The left hip of our white greeter robot needs a front cover: it hides the drives and keeps fingers out. 30 a year.

Datum is the hip's centre; x outward, z up.
- Hip fork: flat face 45 mm ahead, with M3 threads at x = ±29, z = -25 and -41. It carries the cover.
- Rear cover: meets yours in the plane through the centre. The two are joined to each other near the bottom, by screws from behind.
- Thigh shell: round, 60 mm radius, turns below z = -93.5.
- Trunk's arm: comes from above and inside at 45 degrees, with a sleeve up to 46 mm ahead of the centre. At the front the sleeve starts only 37 mm up the arm from the centre, to pass the fork. Seen from your part, it swings 30 degrees toward upright and 46 degrees toward level.

Visible from all sides, touched by visitors, painted white. It must come off without taking the leg apart.

Thirty a year of a freely curved shell doesn't repay a mould, so it is sintered from PA12, then sanded and painted. The wall is 2 mm.

At the bottom the form is round, 60 mm in radius, to continue the thigh; it ends at z = -92.5 and leaves a 1 mm seam. Upward it becomes squarer and closes in a barrel-shaped top at z = 48. A slanted crease crosses the front, and outside it the face falls away by up to 3.5 mm.

The trunk's arm needs a wide opening on the upper inner side. I cut it only up to 49 mm ahead of the centre, so the front skin stays whole and 3 mm clear of the sleeve.

Four sunk screw posts stand on the fork's face, the two inner ones in the opening. A plain cut would end the upper one 4 mm short of the fork, where its screw's head drops through the 6.6 mm well, and would leave the lower one less than half of its 3 mm floor. So the cut spares both posts, 10 mm round, from 45 to 49 mm ahead of the centre. They reach at most 35 mm up the arm, so the sleeve still passes them by 2 mm. Two more posts at x = ±41, z = -66 have recesses that centre the rear half and pilot holes for its screws. A 9 by 4 mm port sits above the seam.

The model, in FreeCAD:

```python
"""Left hip front."""

import math
import FreeCAD as App
import Part
from FreeCAD import Vector

LEFT = 1
CLEAR = {2: 2.4, 2.5: 2.9, 3: 3.4, 4: 4.5, 5: 5.5, 6: 6.6}
WALL = 2
POST_D, WELL_D, POST_FLOOR, PILOT_D, PILOT_DEPTH = 10, 6.6, 3, 2.3, 8  # screw posts in the shells
POST_SPIGOT, PRINTED_PLAY = (7, 1.5), 0.3  # the spigots locate one half of a shell on the other

HIP_FORK_RISE = 45
HIP_COVER_SCREWS = [(s * 29, -z) for z in (25, 41) for s in (1, -1)]
HIP_COVER_ROWS = [(-92.5, -60, 60, -60, 60, 2), (-76, -57, 58, -59, 59, 2.2), (-56, -51, 55, -58, 58, 2.8), (-30, -46, 51, -56, 56, 3.9), (-6, -45, 49, -56, 56, 4.5),
                  (48, -45, 48, -56, 56, 4.5)]
HIP_COVER_POSTS = [(-41, -66), (41, -66)]
HIP_PORT_AT, HIP_PORT_SIZE = (-24, -82), (9, 4)  # above the yaw seam, on the same side of both legs
# the front falls away outward of a slanted crease
HIP_FACET_CREASE = (Vector(0, -60, 0), Vector(38, 45, 0))
HIP_FACET_SLOPE, HIP_FACET_DEEP, HIP_FACET_FADE = 14, 3.5, (-84, -60)
FAR = 400


def cylinders(points, d, y, depth):
    """Cylinders at the points (x, z), from the plane y towards the front."""
    return [Part.makeCylinder(d / 2, depth, Vector(px, y, pz), Vector(0, -1, 0)) for px, pz in points]


def section(z, x0, x1, y0, y1, fullness, relief, count=32):
    """A closed outline at height z. fullness: 2 is an ellipse, 6 nearly square. relief(x, y, z) lifts it outward."""
    def power(v):
        return math.copysign(round(abs(v), 12) ** (2 / fullness), v)

    turns = [math.pi * k / 400 for k in range(801)]
    fine = [Vector((x0 + x1) / 2 + (x1 - x0) / 2 * power(math.cos(t)), (y0 + y1) / 2 + (y1 - y0) / 2 * power(math.sin(t)), z) for t in turns]
    run = [0]
    for a, b in zip(fine, fine[1:]):
        run.append(run[-1] + (b - a).Length)
    points = []
    for k in range(count):
        s = run[-1] * ((k + count * 5 // 32) % count) / count
        i = max(j for j, r in enumerate(run) if r <= s)
        way = (fine[i + 1] - fine[i]).normalize()
        p = fine[i] + way * (s - run[i])
        points.append(p + Vector(way.y, -way.x, 0) * relief(p.x, p.y, z))
    curve = Part.BSplineCurve()
    curve.interpolate(Points=points, PeriodicFlag=True, Parameters=[float(k) for k in range(count + 1)])
    return Part.Wire([curve.toShape()])


def rounded(row, depth):
    """Rows that close an end over depth with a barrel about y."""
    z, x0, x1, y0, y1, n = row
    x, y, out = (x0 + x1) / 2, (y0 + y1) / 2, []
    for f in (0.12, 0.2, 0.3, 0.4, 0.5, 0.6, 0.7, 0.8, 0.87, 0.93, 0.97, 0.99, 1):
        slim = 1 - (1 - f) ** 4 * 0.3
        out.append((z + depth * (1 - math.sqrt(1 - f * f)), x + (x0 - x) * f, x + (x1 - x) * f, y + (y0 - y) * slim, y + (y1 - y) * slim, n))
    return out


def even(rows):
    """Rows at even steps, on curves that pass through the given ones and never overshoot them."""
    steps = [math.hypot(b[0] - a[0], max(abs(v - u) for u, v in zip(a[1:5], b[1:5]))) for a, b in zip(rows, rows[1:])]
    rates = [[(v - u) / h for u, v in zip(a, b)] for a, b, h in zip(rows, rows[1:], steps)]
    slopes = [rates[0], *([2 * p * q / (p + q) if p * q > 0 else 0 for p, q in zip(a, b)] for a, b in zip(rates, rates[1:])), rates[-1]]
    out, count = [], min(max(round(sum(steps) / 10), 16), 48)
    for i in range(count):
        s, k = i * sum(steps) / (count - 1), 0
        while k < len(steps) - 1 and s > steps[k]:
            s, k = s - steps[k], k + 1
        t, h = s / steps[k], steps[k]
        out.append([(1 + 2 * t) * (1 - t) ** 2 * a + t * (1 - t) ** 2 * h * p + t * t * (3 - 2 * t) * b + t * t * (t - 1) * h * q
                    for a, b, p, q in zip(rows[k], rows[k + 1], slopes[k], slopes[k + 1])])
    return out


def body(rows, end, relief, wall=0):
    """A smooth solid along Z through the rows, closed at the top over the depth end; with wall, the room inside it, open at the bottom."""
    first, *rest = rows[::-1]
    rows = even((rounded(first, -end) + rest)[::-1])
    if wall:
        inner = []
        for k, r in enumerate(rows):
            a, b = rows[max(k - 1, 0)], rows[min(k + 1, len(rows) - 1)]
            slopes = [(b[i] - a[i]) / (b[0] - a[0]) * (-1 if i % 2 else 1) for i in range(1, 5)]
            mean = sum(slopes) / 4
            lift = wall * mean / math.hypot(1, mean)
            inner.append([r[0] + lift, *(r[i] + (wall * math.hypot(1, m) - lift * m) * (1 if i % 2 else -1) for i, m in enumerate(slopes, 1)), r[5]])
        inner[0][0] = rows[0][0] - 1
        rows = inner
    return Part.makeLoft([section(*r, relief) for r in rows], True, False, False, 8)


def ramp(value, start, end):
    """Rises smoothly from 0 at start to 1 at end."""
    t = min(max((value - start) / (end - start), 0), 1)
    return t * t * (3 - 2 * t)


def hip_facet(x, y, z):
    low, high = HIP_FACET_CREASE
    beyond = (Vector(x, z, 0) - low).cross((high - low).normalize()).z
    return -min(max(beyond, 0) * math.tan(math.radians(HIP_FACET_SLOPE)), HIP_FACET_DEEP) * ramp(-y, 34, 52) * ramp(z, *HIP_FACET_FADE)


def hip_cover():
    skin = body(HIP_COVER_ROWS, 47, hip_facet)
    room = body(HIP_COVER_ROWS, 47, hip_facet, WALL)
    # screw posts: taken out of the shell's room, they stand on its wall
    room = room.cut(cylinders(HIP_COVER_SCREWS, POST_D, -HIP_FORK_RISE, FAR) + cylinders(HIP_COVER_POSTS, POST_D, FAR, 2 * FAR))
    # the bracket's way
    outline = [Vector(px, 49, pz) for px, pz in [(0, 0), (62, 62), (-80, 62), (-80, -60), (-36, -52), (0, 0)]]
    opening = Part.Face(Part.makePolygon(outline)).extrude(Vector(0, -98, 0))
    opening = opening.cut(cylinders(HIP_COVER_SCREWS, POST_D + 1, FAR, 2 * FAR))  # it goes round the inner screw posts
    return skin.cut(room).cut(opening)


def hip_front():
    """The front half."""
    half = hip_cover().common(Part.makeBox(2 * FAR, FAR, 2 * FAR, Vector(-FAR, -FAR, -FAR)))
    d, high = POST_SPIGOT
    half = half.cut(cylinders(HIP_COVER_POSTS, d + PRINTED_PLAY, 0, high))
    half = half.cut(cylinders(HIP_COVER_POSTS, PILOT_D, -high, PILOT_DEPTH - 1))
    # sunk screw holes in posts
    half = half.cut(cylinders(HIP_COVER_SCREWS, WELL_D, -HIP_FORK_RISE - POST_FLOOR, FAR))
    return half.cut(cylinders(HIP_COVER_SCREWS, CLEAR[3], -HIP_FORK_RISE, POST_FLOOR))


def slot(x, z, length, width):
    """A slot along x in the plane y = 0."""
    r = width / 2
    a, b = x - length / 2 + r, x + length / 2 - r
    return Part.Face(Part.Wire([
        Part.LineSegment(Vector(a, 0, z - r), Vector(b, 0, z - r)).toShape(),
        Part.Arc(Vector(b, 0, z - r), Vector(b + r, 0, z), Vector(b, 0, z + r)).toShape(),
        Part.LineSegment(Vector(b, 0, z + r), Vector(a, 0, z + r)).toShape(),
        Part.Arc(Vector(a, 0, z + r), Vector(a - r, 0, z), Vector(a, 0, z - r)).toShape(),
    ]))


side = LEFT

half, (x, z) = hip_front(), HIP_PORT_AT
result = half.cut(slot(side * x, z, *HIP_PORT_SIZE).extrude(Vector(0, -FAR, 0)))
Part.show(result)
```
